The right side of a small robot's forearm carries half the gripper. It isn't driven; a brace from the driven left side makes it follow.

Datum is the elbow pivot. The wrist is 80 mm away. Both pivots are M3 screws fixed in other pieces, and the forearm turns on them. The brace's root, 5 mm along the arm and 3 mm thick, passes through at 49 mm on the centre line and must hardly rattle.

Neighbours at the elbow leave 3.2 mm for its thickness. In the same layer a 10 mm round spacer, 23 mm along the arm from the elbow, comes down until its centre is 9.35 mm above the forearm's centre line.

At stall the wrist sees up to 2.3 N across the arm. It works in classrooms. Yearly need: 500, from a small laser-cutting shop.

The spacer sets the width. At its closest, its edge is 9.35 - 5 = 4.35 mm above the centre line, so the forearm is 8.5 mm wide and passes with 0.1 mm to spare. At the elbow it widens to an 11 mm boss, and the blend ends well before the spacer.

It is laser-cut from 3 mm acrylic, which fits the 3.2 mm layer. Both pivot holes are 3.2 mm, free on M3 screws that are held elsewhere.

The brace's slot is 5.1 × 3.1 mm, only 0.1 mm over its root, since looseness there would let this side lag behind the other. The slot is also the weakest place in bending. With 2.3 N at the wrist, 34 mm away, the stress is 78 / 34 = 2.3 MPa, which is low for acrylic.

CAD program (CadQuery, mm):

```python
"""Right forearm."""

from math import hypot
import cadquery as cq

STOCK = 3  # cast acrylic sheet, bought 2.8 to 3.2 thick
T = STOCK  # set to the batch's measured thickness before cutting: slots, layers and feeds follow it
FREE = 3.2  # hole in which an M3 screw turns
ARM = 80  # upper arm, forearm and the three long links
BAR_W = 11
FOREARM_W = 8.5
BRACE_AT = 49
BRACE_NECK = 5
BRACE_FIT = 0.1


def bar(x0, x1, width):
    """A round-ended bar along x, between two centres."""
    return (
        cq.Workplane("XY")
        .moveTo((x0 + x1) / 2, 0)
        .slot2D(x1 - x0 + width, width)
        .extrude(T)
    )


def inside_corner(edge, radius):
    """Whether a bar runs into a boss at the origin at this edge."""
    c = edge.Center()
    return abs(hypot(c.x, c.y) - radius) < 1e-3 and abs(c.y) > 1


# From the elbow at the origin to the wrist at +x, with the slot for the brace.
result = (
    bar(0, ARM, FOREARM_W)
    .union(cq.Workplane("XY").circle(BAR_W / 2).extrude(T))
    .edges("|Z")
    .filter(lambda e: inside_corner(e, BAR_W / 2))
    .fillet(12)
    .faces(">Z")
    .workplane(origin=(0, 0, 0))
    .moveTo(BRACE_AT, 0)
    .rect(BRACE_NECK + BRACE_FIT, T + BRACE_FIT)
    .cutThruAll()
    .faces(">Z")
    .workplane(origin=(0, 0, 0))
    .pushPoints([(0, 0), (ARM, 0)])
    .hole(FREE)
)
```
